Design the housing between a robot's elbow and the motor that rolls its forearm. Origin: pinion shaft axis on the elbow's pad; z outward.

- Pad: flat from x = −25 to 33 and y = ±41 mm, with free room beside it to x = −75; bore 44 mm and 7 deep, four M5 threads at x = −4 and 22, y = ±33.
- The shaft runs in two angular-contact bearings, 12 × 37 × 12 mm, back to back, at z = −6 to 6 and 9 to 21.
- It carries a gear 54 mm across at z = 22.5 to 35.5, whose 17 mm hub reaches from z = 21 to 37, and at its inner end, at z = −30 to −14, a hypoid pinion 21.5 mm across that drives the forearm.
- The motor's pinion, 30 mm across, turns at x = −40; its end screw reaches down to z = 18.7.
- A lid with the 60 mm square motor closes the box at z = 37. Two 4 mm pins at (−32, ±33) locate it.
- Load: 6 N m at the shaft, 2,300 rpm, gear grease inside.
- 200 a year.

Bearing and gear axes must stay parallel and 40 mm apart, so I mill the box from 6061 plate, which needs no pattern at 200 a year. The gear's tooth force is only 6/0.026 = 230 N. The hypoid pinion's is larger, at least 6/0.01075 = 560 N, with a thrust besides; but even 2 kN would press a 37 × 12 mm bearing seat with only 4.5 MPa, which 6061 bears easily.

The outline is 103 × 78 mm: it overhangs the pad on one side, so that it lies under the whole motor. A 43.96 mm spigot, 6 mm high, centres the box in the elbow.

Both bearing seats are 37 mm, bored from opposite sides against a 3 mm shoulder, which keeps the outer rings apart. The gear's room is 57 mm wide, 1.5 mm clear all round. The pinion's is 34 mm, and its floor lies 3 mm lower, at z = 18, to clear the end screw by 0.7 mm.

Four 5.5 mm holes run right through, so one set of long screws can hold lid and box to the elbow. Two reamed holes take the lid's pins.

CAD program (build123d, mm):

```python
"""J4 gearbox."""

from functools import cache
from typing import NamedTuple
from build123d import *

SLIP = 0.04
PITCH = {2.5: 0.45, 3: 0.5, 4: 0.7, 5: 0.8, 6: 1, 8: 1.25, 10: 1.5, 12: 1.75, 16: 2}
TAP_DRILL = {2.5: 2.05, 3: 2.5, 4: 3.3, 5: 4.2, 6: 5, 8: 6.8, 10: 8.5, 12: 10.2, 16: 14}
CLEAR = {2.5: 2.9, 3: 3.4, 4: 4.5, 5: 5.5, 6: 6.6, 8: 9, 10: 11, 12: 13.5, 16: 18}
SINK = {3: 6.2, 4: 8, 5: 10, 6: 11, 8: 15, 10: 18, 16: 26}  # counterbores for ISO 4762
DRILL_POINT = 0.3  # height of a 118 degree point, in diameters


def UP(z, x=0, y=0):
    return Plane((x, y, z), (1, 0, 0), (0, 0, 1))


def DOWN(z, x=0, y=0):
    return Plane((x, y, z), (1, 0, 0), (0, 0, -1))


CENTRE = [(0, 0)]


def corners(w, h, x=0, y=0):
    return [(x + i * w / 2, y + j * h / 2) for i, j in ((-1, -1), (1, -1), (1, 1), (-1, 1))]


class Holes(NamedTuple):
    """Like holes in a face. Tapped: d is the thread and depth its length. sink: (diameter, height) of the counterbore above the face."""
    face: Plane
    spots: list
    d: float
    depth: float
    kind: str = "drill"  # drill, flat (bottomed), ream or tap
    through: bool = True
    sink: tuple = None
    cone: float = 0  # diameter of a 90 degree countersink

    @property
    def core(self):
        return TAP_DRILL[self.d] if self.kind == "tap" else self.d - (0.2 if self.d < 13 else 0.5) if self.kind == "ream" else self.d

    @property
    def pilot(self):
        return self.depth if self.through else self.depth + (3 * PITCH[self.d] if self.kind == "tap" else 0.5 if self.kind == "ream" else 0)

    @property
    def places(self):
        return [self.face.location * Pos(x, y) for x, y in self.spots]


def clear(face, spots, thread, depth, sunk=0):
    return Holes(face, spots, CLEAR[thread], depth, sink=(SINK[thread], sunk) if sunk else None)


class Pocket(NamedTuple):
    """A milled room above a floor: size is a diameter or (length, width, corner radius). lead: chamfer at its mouth, or on its island. core: diameter that another cut opens, noted only. island: diameter of a spigot left standing."""
    floor: Plane
    size: float | tuple
    height: float
    lead: float = 0
    core: float = 0
    island: float = 0
    fit: bool = False


def outline(points, mode=Mode.ADD):
    """A polygon in the open sketch. A third number rounds that corner."""
    shape = Face(Wire.make_polygon([(*p[:2], 0) for p in points]))
    for x, y, r in (p for p in points if len(p) > 2):
        shape = shape.fillet_2d(r, [shape.vertices().sort_by_distance((x, y, 0))[0]])
    add(shape if shape.normal_at().Z > 0 else -shape, mode=mode)


@cache
def revolved(*profile):
    return Solid.revolve(Face(Wire.make_polygon([(d / 2, 0, z) for d, z in dict.fromkeys(profile)])), 360, Axis.Z)


def hole(h):
    """The room that one hole of a pattern takes."""
    core = h.core
    mouth = [(0, h.sink[1]), (h.sink[0], h.sink[1]), (h.sink[0], 0), (h.d, 0)] if h.sink else [(0, 0), (h.cone, 0), (h.d, (h.d - h.cone) / 2)] if h.cone else [(0, 0), (h.d, 0)]
    if h.through or h.kind == "flat":
        return revolved(*mouth, (h.d, -h.depth), (0, -h.depth))
    step = [(h.d, -h.depth), (core, -h.depth)] if core != h.d else []
    return revolved(*mouth, *step, (core, -h.pilot), (0, -h.pilot - DRILL_POINT * core))


def drill(*patterns):
    """Cuts patterns of holes from the open part."""
    add([place * hole(h) for h in patterns for place in h.places], mode=Mode.SUBTRACT)


def mill(*pockets):
    """Cuts pockets, seats and faces from the open part."""
    rooms = []
    for p in pockets:
        if isinstance(p.size, tuple):
            with BuildSketch(p.floor) as plan:
                RectangleRounded(*p.size) if p.size[2] else Rectangle(*p.size[:2])
            rooms.append(extrude(plan.sketch, p.height, mode=Mode.PRIVATE))
        elif p.island:
            rooms.append(p.floor.location * revolved((p.island, 0), (p.size, 0), (p.size, p.height), (p.island - 2 * p.lead, p.height), (p.island, p.height - p.lead)))
        else:
            rooms.append(p.floor.location * revolved((0, 0), (p.size, 0), (p.size, p.height - p.lead), (p.size + 2 * p.lead, p.height), (0, p.height)))
    add(rooms, mode=Mode.SUBTRACT)


def prism(on, points, height, taper=0, mode=Mode.ADD):
    with BuildSketch(on) as plan:
        outline(points)
    extrude(plan.sketch, height, taper=taper, mode=mode)


def span(x0, x1, y0, y1, r=0):
    return [(*c, r) if r else c for c in ((x0, y0), (x1, y0), (x1, y1), (x0, y1))]


J4_MODULE, J4_PINION_TEETH, J4_WHEEL_TEETH = 1, 28, 52
J4_CENTRES = J4_MODULE * (J4_PINION_TEETH + J4_WHEEL_TEETH) / 2
GEARBOX_PLAN, GEARBOX_SCREWS, GEARBOX_PILOT = (-72, 31, -39, 39), corners(26, 66, 9), 44
GEARBOX_HIGH = 37
GEARBOX_FLOOR = 21
GEARBOX_SPIGOT = 6
GEARBOX_DOWELS = [(-32, -33), (-32, 33)]
GEARBOX_SOLE = Pocket(DOWN(0), 170, GEARBOX_SPIGOT, island=GEARBOX_PILOT - SLIP, fit=True)
GEARBOX_ROOMS = [Pocket(UP(GEARBOX_FLOOR), 57, GEARBOX_HIGH - GEARBOX_FLOOR), Pocket(UP(GEARBOX_FLOOR - 3, -J4_CENTRES), 34, GEARBOX_HIGH - GEARBOX_FLOOR + 3)]
GEARBOX_SEATS = [Pocket(face, 37, 12, lead=0.3, core=31, fit=True) for face in (DOWN(6), UP(9))]  # back to back, on a shoulder between them
GEARBOX_THROAT = Holes(UP(GEARBOX_FLOOR), CENTRE, 31, GEARBOX_FLOOR + GEARBOX_SPIGOT, "flat")
GEARBOX_HOLES = clear(UP(GEARBOX_HIGH), GEARBOX_SCREWS, 5, GEARBOX_HIGH)
GEARBOX_DOWEL_HOLES = Holes(UP(GEARBOX_HIGH), GEARBOX_DOWELS, 4, 6, "ream", False)
PITCH[20], TAP_DRILL[20] = 1, 19  # M20x1, not used in this box

with BuildPart() as box:
    prism(UP(-GEARBOX_SPIGOT), span(*GEARBOX_PLAN, 10), GEARBOX_HIGH + GEARBOX_SPIGOT)
    mill(GEARBOX_SOLE)
    mill(*GEARBOX_ROOMS)
    mill(*GEARBOX_SEATS)
    drill(GEARBOX_THROAT, GEARBOX_HOLES, GEARBOX_DOWEL_HOLES)

result = box.part
```
